Please design the foot that carries one side of a bench welding positioner. We need 1,200 a year.

Take the middle of the foot as datum. An upright of 5 mm plate stands on top over the middle 186 mm. Across the foot it reaches from 8 mm inside the centre line to 14 mm outside. A pad 40 mm wide, 58 mm long and 5 mm thick goes under each end, centred 241 mm from the middle. M10 bench bolts pass through pad and foot 250 mm each side of the middle, and a socket must reach them from above.

The load's centre can lie 265 mm in front of the middle, and the machine must not tip before it is bolted down. The bench is 600 mm deep. The worst pad reaction is 1.5 kN upward. Expect spatter and dust.

The tipping case sets the length. At 540 mm the foot reaches 270 mm forward, just past the load's centre, and stays on the 600 mm bench.

Square tube 40 × 40 × 3 in S235 welds well to plate and needs only a saw and a drill. Its flat top takes the upright's 22 mm with room for welds. The pad reaction acts 148 mm outside the upright, so 1.5 kN gives 222 N m. On a section modulus of 4,860 mm³, rounded corners allowed for, that is 46 MPa.

Both ends are cut 42° off square. The underside of the top wall then stops 237 mm from the middle, 13 mm short of the bolt's axis, and a socket goes straight down on to the bottom wall. The 12 mm holes therefore pierce only that wall. The slope also leaves no square upper corner at the front of the bench.

The model, in CadQuery:

```python
"""Foot."""

import math
import cadquery as cq

FOOT = 40
FOOT_WALL = 3
FOOT_R = 4
FOOT_L = 540
FOOT_MITRE = 42
BENCH_HOLE = 12
BENCH_Y = 250

slope = FOOT * math.tan(math.radians(FOOT_MITRE))

bore = (
    cq.Workplane("XY")
    .box(FOOT - 2 * FOOT_WALL, FOOT_L, FOOT - 2 * FOOT_WALL)
    .edges("|Y")
    .fillet(FOOT_R - FOOT_WALL)
)
mitred = (
    cq.Workplane("YZ")
    .polyline([
        (-FOOT_L / 2, -FOOT / 2),
        (FOOT_L / 2, -FOOT / 2),
        (FOOT_L / 2 - slope, FOOT / 2),
        (slope - FOOT_L / 2, FOOT / 2),
    ])
    .close()
    .extrude(FOOT, both=True)
)
bench_holes = (
    cq.Workplane("XY")
    .pushPoints([(0, -BENCH_Y), (0, BENCH_Y)])
    .circle(BENCH_HOLE / 2)
    .extrude(FOOT, both=True)
)

result = (
    cq.Workplane("XY")
    .box(FOOT, FOOT_L, FOOT)
    .edges("|Y")
    .fillet(FOOT_R)
    .cut(bore)
    .intersect(mitred)
    .cut(bench_holes)
)
```
